- Frames a touch display behind an opening in an instrument's sloped front, and sets the display's depth.
- Datum: the centre of the opening, on the sheet's inner face.
- Opening in the sheet: 101 x 60 mm, sharp corners.
- Four M3 studs stand on the inner face at x ±58, y ±33. Each has a foot flange of 4.5 diameter, 1 high.
- Display: glass 105.5 x 67.2 with corners of radius 1, standing 4.1 proud of a circuit board of 124 x 74. The board has holes for the same four studs.
- A foam gasket, 3 mm thick when free, seals the glass from the front and should be squeezed to about 1.9.
- Load: a finger pressing the glass.
- Lab air with solvent vapour, occasional wiping; visible from outside, in a white case.
- 300 a year; no budget for a mould.

With no mould at 300 a year, the frame is milled from acetal sheet. Acetal is white right through, cuts cleanly and stands a wipe with solvent.

The depth adds up from the neighbours: a 2 mm front lip, 1.9 of squeezed foam and 4.1 of glass make 8 mm, so the display's board lies flat on the frame's back. The pocket is 107 x 68.6, which leaves the glass at least 0.7 mm along its sides and 0.6 at its rounded corners.

The window is 98 x 57 and opens at 45° to 101 x 60, so the bevel meets the edge of the sheet's opening. The lip it leaves is 4.5 mm wide at the sides and 5.8 above and below, enough to carry the gasket. A milling cutter cannot leave sharp inner corners, so the window's have a radius of 2 mm, like the pocket's. The bevel then has 3.5 at its front edge, and up to 1.5 mm of the frame's white face shows in each corner of the sheet's opening, which does no harm.

The stud holes are 5 mm, to pass the 4.5 mm flanges; otherwise the frame would stand off the sheet. The outside of 126 x 78 leaves at least 2.5 mm of material outside these holes.

The model, in FreeCAD:

```python
"""Screen bezel. Origin: the middle of the face that lies on the sheet; z points out of the case."""

import FreeCAD as App
import Part
from FreeCAD import Vector

OPENING_W, OPENING_H = 101, 60
BEVEL = 1.5
WINDOW_R = 2  # left by the milling cutter, like the pocket's
BEZEL_LIP = 2
BEZEL_W, BEZEL_H, BEZEL_T, BEZEL_R = 126, 78, 8, 4
BEZEL_HOLE = 5  # clears the studs' flanges
POCKET_W, POCKET_H, POCKET_R = 107, 68.6, 2
SCREEN_STUDS = [(x, y) for x in (-58, 58) for y in (-33, 33)]


def rounded_block(w, h, t, r, top):
    """A block centred on the Z axis, with rounded upright edges and its top at the given height."""
    block = Part.makeBox(w, h, t, Vector(-w / 2, -h / 2, top - t))
    upright = [e for e in block.Edges if e.BoundBox.ZLength > t / 2]
    return block.makeFillet(r, upright)


bezel = rounded_block(BEZEL_W, BEZEL_H, BEZEL_T, BEZEL_R, 0)
bezel = bezel.cut(rounded_block(POCKET_W, POCKET_H, BEZEL_T, POCKET_R, -BEZEL_LIP))

w, h = OPENING_W - 2 * BEVEL, OPENING_H - 2 * BEVEL
bezel = bezel.cut(rounded_block(w, h, 2 * BEZEL_T, WINDOW_R, BEZEL_T))

# the opening's edges on the top face
rim = [
    e
    for e in bezel.Edges
    if e.CenterOfMass.z > -0.01
    and abs(e.CenterOfMass.x) < OPENING_W / 2
    and abs(e.CenterOfMass.y) < OPENING_H / 2
]
bezel = bezel.makeChamfer(BEVEL, rim)

holes = [
    Part.makeCylinder(BEZEL_HOLE / 2, 2 * BEZEL_T, Vector(x, y, -1.5 * BEZEL_T))
    for x, y in SCREEN_STUDS
]
bezel = bezel.cut(holes)

result = bezel
Part.show(result)
```
